- Lever that turns a servo's output into push rod movement.
- Datum: shaft axis, z 0 at the horn's underside, mm.
- Shaft: 25-tooth spline, 3.9 over 3.4, top face at z 3.0, tapped M2 to a depth of 3.9.
- Screw: M2 x 4, pan head 4 across and 1.6 high, nylon locking patch on the thread.
- The servo's case ends at z -0.1 or lower.
- Push rod wire: 0.8. Levers wanted from 5 to 7.5, in several steps.
- Load in the horn's plane: 0.30 N m at stall, 0.10 N m steady.
- No play on the spline, also under vibration, yet removable by hand.
- Swing radius: 11 at most.
- Output: 30,000 a year.

Four arms give five levers from one moulding: 4.3, 6.3 and 8.3 on the long pair, 5.4 and 7.4 on the short pair. The long arms span 19.6, so the swing radius is 9.8.

Glass-filled nylon is stiff enough and still gives a little on the spline. The socket tapers: 0.02 over the shaft at its mouth, 0.04 under it at its floor. It starts by hand and ends without play.

The arms are 4.1 wide and 1.3 thick, with R1.6 between them. At the end of that radius, stall on the outer hole gives 36 N x 4.65 mm / 3.64 mm³ = 46 MPa.

The hub is 6.9 across, about 1.5 thick round the spline. Above the 3.0 socket a web of 0.8 takes the screw's clamping force, which leaves 3.2 of thread in the shaft. The head is sunk by 0.7. The holes are 1 mm, for 0.8 wire.

CAD program (build123d, mm):

```python
"""Horn."""

import math
from build123d import *

LEAD_IN = 0.3
BORE_LEAD = 0.1
SOFT_R = 0.2
SPLINE_D = 3.9
SPLINE_ROOT_D = 3.4
SPLINE_TEETH = 25
HORN_SPAN, SHORT_SPAN, ARM_W, ARM_T, ARM_END_R = 19.6, 17.8, 4.1, 1.3, 1.8
HUB_D, HORN_H, HUB_DRAFT, ARM_ROOT_R = 6.9, 4.5, 1, 1.6
HORN_WEB = 0.8
SPLINE_PLAY, SPLINE_GRIP = 0.02, 0.04  # the socket tapers: free at its mouth, tight at its floor
HEAD_SEAT_D, HEAD_SEAT_DEPTH = 4.4, 0.7
HORN_SOCKET = HORN_H - HEAD_SEAT_DEPTH - HORN_WEB
HORN_HOLE_D = 2.2
LINK_D, LINK_PITCH, LINK_EDGE, LONG_LINKS, SHORT_LINKS = 1, 2, 1.5, 3, 2  # for push rod wire of 0.8 mm
ABOVE = (Align.CENTER, Align.CENTER, Align.MIN)


def polar(radius, degrees):
    return radius * math.cos(math.radians(degrees)), radius * math.sin(math.radians(degrees))


def spline_outline(play=0):
    """The serration that shaft and horn share."""
    pitch = 360 / SPLINE_TEETH
    corners = [(SPLINE_D, 0.12), (SPLINE_ROOT_D, 0.38), (SPLINE_ROOT_D, 0.62), (SPLINE_D, 0.88)]
    with BuildSketch() as outline:
        Polygon(*[polar((d + play) / 2, (k + share) * pitch) for k in range(SPLINE_TEETH) for d, share in corners], align=None)
    return outline.sketch


arm_z = HORN_H - ARM_T
with BuildPart() as horn:
    with BuildSketch(Plane.XY.offset(arm_z)) as plan:
        RectangleRounded(HORN_SPAN, ARM_W, ARM_END_R)
        RectangleRounded(ARM_W, SHORT_SPAN, ARM_END_R)
        fillet(plan.vertices().group_by(SortBy.DISTANCE, tol_digits=3)[0], ARM_ROOT_R)
    extrude(amount=ARM_T)
    fillet(horn.edges().group_by(Axis.Z)[-1], SOFT_R)
    with BuildSketch(Plane.XY.offset(arm_z)):
        Circle(HUB_D / 2)
    extrude(amount=-arm_z, taper=HUB_DRAFT)
    fillet(horn.edges().group_by(Axis.Z)[0], SOFT_R)
    loft([spline_outline(SPLINE_PLAY), Pos(0, 0, HORN_SOCKET) * spline_outline(-SPLINE_GRIP)], ruled=True, mode=Mode.SUBTRACT)
    Cone(SPLINE_D / 2 + BORE_LEAD, SPLINE_ROOT_D / 2 - BORE_LEAD, 2 * LEAD_IN, align=ABOVE, mode=Mode.SUBTRACT)
    with Locations((0, 0, HORN_H)):
        CounterBoreHole(HORN_HOLE_D / 2, HEAD_SEAT_D / 2, HEAD_SEAT_DEPTH)
        for span, count, turn in ((HORN_SPAN, LONG_LINKS, 0), (SHORT_SPAN, SHORT_LINKS, 90)):
            for k in range(count):
                with PolarLocations(span / 2 - LINK_EDGE - k * LINK_PITCH, 2, turn):
                    Hole(LINK_D / 2)

result = horn.part
```
